An angle sensor reads each powered joint of our exoskeleton from a small magnet on the joint axis. Your part carries that magnet in the end of the rotating steel hub.

The hub's end has a 30 mm bore, 7 deep, ending on a shoulder around a 26 mm hole. Call the shoulder zero. The sensor chip's face stands at 7.25 and wants the magnet 1 to 1.5 mm away. The magnet is a disc, 6 mm across and 3 thick, magnetised across its diameter, and it must sit on the axis. Steel close beside it would draw off its field.

There is no load beyond the part's own weight, and the joint turns at 33 rpm at most. We need 400 a year.

Two things matter: the gap to the chip, and keeping steel away from the magnet. A plain disc of 6061 aluminium does both. It fills the 30 mm bore, so the nearest steel beside the magnet is 12 mm off, and aluminium leaves a steady field alone.

The disc is 6 mm thick and stands on the hub's shoulder. The magnet lies flush in a pocket 6.1 across and 3 deep, which puts its face at 6.0 and leaves 1.25 mm to the sensor, the middle of the range, with nothing to adjust.

The outside is 29.92 mm: 0.04 mm a side for adhesive, and still close to centre. Bonding is enough where nothing pulls. Turning gives rim and pocket on the same axis, and the small chamfers help the disc into its bore.

The part in CadQuery (millimetres):

```python
"""Magnet holder. Bonded on a shoulder of the hub; its magnet, magnetised across the diameter, lies 1.25 under the angle sensor."""

import cadquery as cq

MAGNET_SEAT = (30, 55)
MAGNET_HOLDER_L = 6

result = (
    cq.Workplane("XY")
    .circle((MAGNET_SEAT[0] - 0.08) / 2)
    .extrude(MAGNET_HOLDER_L)
    .faces("<Z or >Z")
    .edges()
    .chamfer(0.5)
    .cut(cq.Workplane("XY", origin=(0, 0, MAGNET_HOLDER_L - 3)).circle(6.1 / 2).extrude(3))
)
```
